- Job: the right-hand wall of a row of plug-in modules; it also ties the shelf's floor to its roof.
- Datum: x = 0 at the wall's middle (right positive), y = 0 at the shelf's front, z = 0 under its floor.
- Floor top z = 1.21, with M3 studs at x = 8.5, y = 74, 122 and 170.
- Roof underside z = 42.44, with M3 screws from above at x = 8.5, y = 38 and 54.
- Rear wall's inner face y = 233.8, with an M3 screw from behind at x = 8.5, z = 35.5.
- The last module slides past at x = −1.0 and needs 0.4 mm of play.
- Breakers stand from x = 1.1 on, back to y = 30. Wiring starts at x = 15.
- A circuit board lies behind y = 188, with screw heads up to z = 12.4.
- Load: up to 22 N of modules hangs on it.
- 2,000 a year.

Between the module's play and the breakers there is 1.7 mm, so the wall is a single sheet of 1.21 mm with every flange turned right, away from the modules. It is galvanised DX51D: a module rubs along it, and paint would wear.

The web runs at full height to y = 185.5. Behind that only a tail above z = 15 goes on, 2.6 mm over the board's screw heads, to reach the rear wall.

Three flanges, each 14 mm wide, take the fixings. The floor flange has three 3.6 mm holes for the studs. The top flange, from y = 31 to 61, starts behind the breakers and has two tapped collars; the rear flange has one. Collars give M3 threads in thin sheet without loose nuts where no spanner reaches once the roof is on.

It is punched, formed and bent; the sheet's zinc is the finish.

The model, in CadQuery:

```python
"""Right divider."""

import cadquery as cq

HEIGHT = 43.65
T, RELIEF, NECK = 1.21, 2, 1  # sheet thickness, zinc included; width of a bend relief, and its reach past the bend
CLEAR = {3: 3.6, 4: 4.8}  # clearance holes, coarse: they take up the bends' scatter
COLLAR = 1.2  # height of the tapped M3 collars
COVER_D = 235
ROOF = HEIGHT - T
TOP_SCREW_Y = (38, 54)
STOP_Y = 185.5
DIVIDER_FLANGE, DIVIDER_HOLE, DIVIDER_STUDS = 14, 8.5, (74, 122, 170)
DIVIDER_TAIL, BACK_SCREW_Z = 15, 35.5
X, Y, Z = cq.Vector(1, 0, 0), cq.Vector(0, 1, 0), cq.Vector(0, 0, 1)


def collars(body, places):
    """Tapped M3 collars, each place on the sheet's outer face."""
    for at, way in places:
        place = cq.Plane(origin=at, normal=way)
        body = body.union(cq.Workplane(place).circle((3 + T) / 2).extrude(T + COLLAR))
        body = body.cut(cq.Workplane(place).circle(3 / 2).extrude(T + COLLAR))
    return body


def fold(body, start, end, inward, rise, height, t=T, r=T):
    """A flange with its bend and reliefs; start and end lie on its outer corner."""
    start, end = cq.Vector(*start), cq.Vector(*end)
    along, reach = inward.cross(rise), r + t + NECK
    heel = cq.Plane(origin=min(start, end, key=along.dot), xDir=inward, normal=along)
    length = (end - start).Length
    relief = (
        cq.Workplane(heel)
        .workplane(offset=-RELIEF)
        .moveTo(-20, 0)
        .rect(reach + 20, t, centered=False)
        .extrude(length + 2 * RELIEF)
    )
    flange = (
        cq.Workplane(heel)
        .moveTo(r + t, 0)
        .lineTo(reach, 0)
        .lineTo(reach, t)
        .lineTo(r + t, t)
        .tangentArcPoint((t, r + t), relative=False)
        .lineTo(t, height)
        .lineTo(0, height)
        .lineTo(0, r + t)
        .tangentArcPoint((r + t, 0), relative=False)
        .close()
        .extrude(length)
    )
    return body.cut(relief).union(flange)


side = 1

face, back, hole = -side * T / 2, COVER_D - T, side * DIVIDER_HOLE
divider = (
    cq.Workplane("YZ")
    .polyline([
        (0, T), (STOP_Y, T), (STOP_Y, DIVIDER_TAIL),
        (back, DIVIDER_TAIL), (back, ROOF), (0, ROOF),
    ])
    .close()
    .extrude(T / 2, both=True)
)
divider = fold(
    divider, (face, DIVIDER_STUDS[0] - 8, T), (face, DIVIDER_STUDS[-1] + 8, T), Z, X * side, DIVIDER_FLANGE
)
divider = fold(
    divider, (face, TOP_SCREW_Y[0] - 7, ROOF), (face, TOP_SCREW_Y[1] + 7, ROOF), -Z, X * side, DIVIDER_FLANGE
)
divider = fold(
    divider, (face, back, DIVIDER_TAIL), (face, back, ROOF - RELIEF), -Y, X * side, DIVIDER_FLANGE
)
divider = divider.cut(
    cq.Workplane("XY", origin=(0, 0, T))
    .pushPoints([(hole, y) for y in DIVIDER_STUDS])
    .circle(CLEAR[3] / 2)
    .extrude(T)
)
divider = collars(
    divider, [*[((hole, y, ROOF), -Z) for y in TOP_SCREW_Y], ((hole, back, BACK_SCREW_Z), -Y)]
)

result = divider
```
